The cap of the mill needs its top closed. The wall it sits on has eight faces, 2 mm thick, leaning inward 12 degrees. Measured from the tower's axis and the cap floor's upper face, the wall's inner top edge is 42.2 mm out and 29.5 mm up at the middle of each face. There, each face has a notch open at the top, 11.1 mm wide and 2.9 mm deep. Two upright ribs inside the cap end 26 mm up.

The roof is the last large piece that the buyer fits, by a press from above, without glue or tools. It carries nothing but itself. It should look like a pitched mill cap, printed with tiles, and it must lie flat in the box. We need 20,000 a year, one for each mill.

To be one flat piece and still look pitched, the roof is a star: a level octagon with eight flaps that fold down 38 degrees. It is die-cut from 2 mm foam board with printed paper, and the same stroke scores the folds from the printed side.

The octagon is 59 mm across flats, measured to where the slopes would meet it. The flaps are 17.4 mm long, which brings their ends up against the wall's inner edge; each end laps the edge by 0.4 mm of its thickness. Neighbouring flaps are 0.6 mm apart, so they do not jam as they fold.

Each flap ends in a tab 11.5 mm wide and 4 mm long. At this angle the wall is 2 / cos 50 = 3.1 mm thick, so the tab crosses it. The notch is 0.4 mm narrower than the tab and grips it.

The notches are open at the top, so only that grip keeps the roof down. For a piece that carries nothing, I accept it.

CAD program (CadQuery, mm):

```python
"""Roof, folded as fitted. The z axis is the tower's; z = 0 is the octagon's upper face, 41.4 mm above the cap floor's."""

from math import cos, degrees, radians, sin, tan
import cadquery as cq

T = 2
TAB = 11.5
TIP_R = 0.6  # leads a tab in
FOLD_R, SCORE_GROOVE = 2.5, 0.35  # a fold is formed round, and its opened score is only so deep
FOLD_CREST = 0.1  # a leaning fold rises so far above the faces beside it
OCTANT = radians(22.5)

CAP_HEIGHT, CAP_HALF, CAP_LEAN = 30, 50.5, radians(12)
CAP_HEAD = CAP_HEIGHT / cos(CAP_LEAN) - FOLD_CREST  # upper edge of a face, measured up its slope
ROOF_HALF, ROOF_PITCH, ROOF_TAB_L, ROOF_GAP = 29.5, radians(38), 4, 0.6
ROOF_BITE = 0.4  # a flap's end bears on the wall's inner edge by so much
EAVE_X = CAP_HALF - CAP_HEAD * sin(CAP_LEAN) - T * cos(CAP_LEAN)
FLAP_L = (EAVE_X - ROOF_HALF + (T - ROOF_BITE) * sin(ROOF_PITCH)) / cos(ROOF_PITCH)


def scored_fold(x, width, angle):
    """Carries a level panel's edge at `x` down round a fold; the score opens on the outside."""
    fold = (
        cq.Workplane("YZ", origin=(x, 0, -FOLD_R - T))
        .moveTo(0, FOLD_R + T / 2)
        .rect(width, T)
        .revolve(degrees(angle), (0, 0), (1, 0))
    )
    s, c = sin(angle / 2), cos(angle / 2)
    crest = cq.Plane(
        origin=(x + (FOLD_R + T) * s, 0, (FOLD_R + T) * (c - 1)),
        xDir=(c, 0, -s),
        normal=(0, -1, 0),
    )
    lip = T * s
    score = (
        cq.Workplane(crest)
        .polyline([(-lip, 0), (0, -SCORE_GROOVE), (lip, 0), (0, T)])
        .close()
        .extrude(width, both=True)
    )
    return fold.cut(score)


start = (FOLD_R + T) * tan(ROOF_PITCH / 2)
half = ROOF_HALF - start
root = half * tan(OCTANT) - ROOF_GAP / 2
eave = (EAVE_X - ROOF_BITE * sin(ROOF_PITCH)) * tan(OCTANT) - ROOF_GAP / 2

tab = (
    cq.Workplane("XY")
    .box(2 * ROOF_TAB_L, TAB, T, centered=(True, True, False))
    .edges("|Z")
    .fillet(TIP_R)
    .translate((FLAP_L, 0, -T))
)
flap = (
    cq.Workplane("XY")
    .polyline([(start, -root), (FLAP_L, -eave), (FLAP_L, eave), (start, root)])
    .close()
    .extrude(-T)
    .edges("|Z")
    .edges(">X")
    .fillet(TIP_R)
    .union(tab)
    .rotate((0, 0, 0), (0, 1, 0), degrees(ROOF_PITCH))
    .translate((ROOF_HALF, 0, 0))
)
side = scored_fold(half, 2 * root, ROOF_PITCH).union(flap)

roof = (
    cq.Workplane("XY")
    .polygon(8, 2 * half / cos(OCTANT))
    .extrude(-T)
    .edges("|Z")
    .chamfer(ROOF_GAP / 2)
    .rotate((0, 0, 0), (0, 0, 1), degrees(OCTANT))
)
for k in range(8):
    roof = roof.union(side.rotate((0, 0, 0), (0, 0, 1), 45 * k))

result = roof
```
